Batteries stand right beside the legs of a multicopter's passenger. A wall is wanted between the two, which must also help to hold the batteries in. Datum: the middle of the stack's leg-side face.

- The stack is three packs, one above another, 352 mm long and 166 mm high in all. Together they weigh 9.3 kg. Their long edges are rounded to 4 mm, their ends are square.
- Two straps, 25 mm wide, go round everything from top to bottom, 66 mm behind and 135 mm ahead of the datum. Each must hold all three packs.
- Plugs stand out of the packs' front ends, starting 27 mm behind the leg-side face.
- The packs must not slide out lengthwise past the wall.
- Sideways jerks reach 1 g, or about 91 N on the wall.
- The yearly need is two.

A strap on bare packs would grip at its own line only. A stiff sheet over the full 352 x 166 mm face spreads its pull over all three and keeps legs off the cells.

I choose 2 mm 5052, laser-cut, with one lip bent up at each end. Between the straps the sheet spans 201 mm. With 91 N in the middle, the moment is 4.6 N m and the stress 41 MPa. In 1 mm sheet it would be 165 MPa, close to yield.

The lips hook round the ends of the packs. They are 18 mm high outside and cover 16 mm of each pack, which stops 11 mm short of the plugs. Inside the lips the length is 356 mm. The extra 2 mm at each end equals the bend's inner radius, so the square pack ends sit on the flat and don't ride up the bend. The blank's four corners, at the free ends of the lips, are rounded to 2 mm. Knees and straps touch the long edges instead, and these are square as drawn: a raw laser-cut edge would chafe through a strap. All edges must be broken by 0.5 mm before the guard is fitted.

CAD program (OpenSCAD, mm):

```openscad
/* Knee guard. A wall between the passenger's legs and the whole stack. It spreads the pull of the straps over all three packs, and its lips
hook round their ends. It lies on z = 0, with the lips up.
The datum on the packs is at z = 2, on the inner face of the sheet; y runs along the packs, and x along the height of the stack. */

$fn = 96;
eps = 0.01;

THIN = 2;
THIN_R = 2;
CORNER_R = 2;
PACK = [74, 352, 52];  // 24S 5.6 Ah
SEPARATOR_T = 5;
ROW = PACK[2] + SEPARATOR_T;
STACK_H = 2 * ROW + PACK[2];
GUARD_L = PACK[1] + 2 * THIN_R;  // inside its lips
GUARD_LIP = 18;

// Points of an arc, from one angle to the other.
function arc(centre, radius, from, to, steps = $fn / 4) = [
    for (i = [0:steps])
        let (angle = from + (to - from) * i / steps)
            centre + radius * [cos(angle), sin(angle)]
];

// Section of the bent sheet, open at the top.
module folded(thickness, radius) {
    inner = GUARD_L / 2;
    outer = inner + thickness;
    top = GUARD_LIP + eps;
    left = [-inner + radius, thickness + radius];
    right = [inner - radius, thickness + radius];

    polygon(concat(
        [[-outer, top]],
        arc(left, radius + thickness, 180, 270),
        arc(right, radius + thickness, 270, 360),
        [[outer, top], [inner, top]],
        arc(right, radius, 360, 270),
        arc(left, radius, 270, 180),
        [[-inner, top]]
    ));
}

// The guard seen along y, with the corners of its blank rounded at the tips of the lips.
module outline() {
    x = STACK_H / 2;

    polygon(concat(
        [[-x, -eps], [x, -eps]],
        arc([x - CORNER_R, GUARD_LIP - CORNER_R], CORNER_R, 0, 90),
        arc([-x + CORNER_R, GUARD_LIP - CORNER_R], CORNER_R, 90, 180)
    ));
}

intersection() {
    rotate([90, 0, 90])
        linear_extrude(STACK_H + 2 * eps, center = true)
            folded(THIN, THIN_R);
    rotate([90, 0, 0])
        linear_extrude(GUARD_L + 2 * THIN + 2 * eps, center = true)
            outline();
}
```
